- Joins a plastic door to its box at one of two hinges, outdoors in the rain.
- Along the axis, from the outer end: box knuckle 0 to 16 mm, door knuckle 16.3 to 47.7, box knuckle 48 to 64.
- Bores: 3.99 mm in the box, 4.3 mm in the door.
- The door turns; the pin must stay put in the box and not work out.
- It can only be put in from the outer end.
- Worst load: 220 N across the door knuckle, as the latches snap shut.
- 40,000 a year.

The pin needs a tight fit in one part and a free one in the other, so a plain 4 mm shank does both: 0.01 mm over the box's bore and 0.3 mm under the door's. It is 64 mm long, the full length of the three knuckles.

At 220 N in double shear the stress is only 220 / (2 × 12.6) = 9 MPa. Bending counts for more: with the load spread over the 32 mm between the box knuckles, the moment is 220 × 32 / 8 = 880 N·mm and the stress 880 / 6.28 = 140 MPa. Annealed 304 yields at about 205 MPa, so 4 mm holds; a 3 mm pin would see about 330 MPa and stay bent. Stainless 304 is chosen against rust.

Cold heading forms the 7 x 1.6 mm head in one blow, with almost no waste. The head stops the pin at the outer knuckle. A knurl rolled just under it, not shown in the plain shape, bites into that knuckle and holds the pin. The far end has a 0.5 mm chamfer to find the next bore.

The part in CadQuery (millimetres):

```python
"""Hinge pin."""

import cadquery as cq

KNUCKLE_L = 16
PIN_D = 4
PIN_L = 4 * KNUCKLE_L
PIN_HEAD_D = 7
PIN_HEAD_H = 1.6

# The knurl under the head, which holds it in the outer knuckle, is drawn plain
pin = cq.Workplane("XY").circle(PIN_D / 2).extrude(-PIN_L).faces("<Z").edges().chamfer(0.5)
head = cq.Workplane("XY").circle(PIN_HEAD_D / 2).extrude(PIN_HEAD_H).faces(">Z").edges().fillet(0.5)

result = pin.union(head)
```
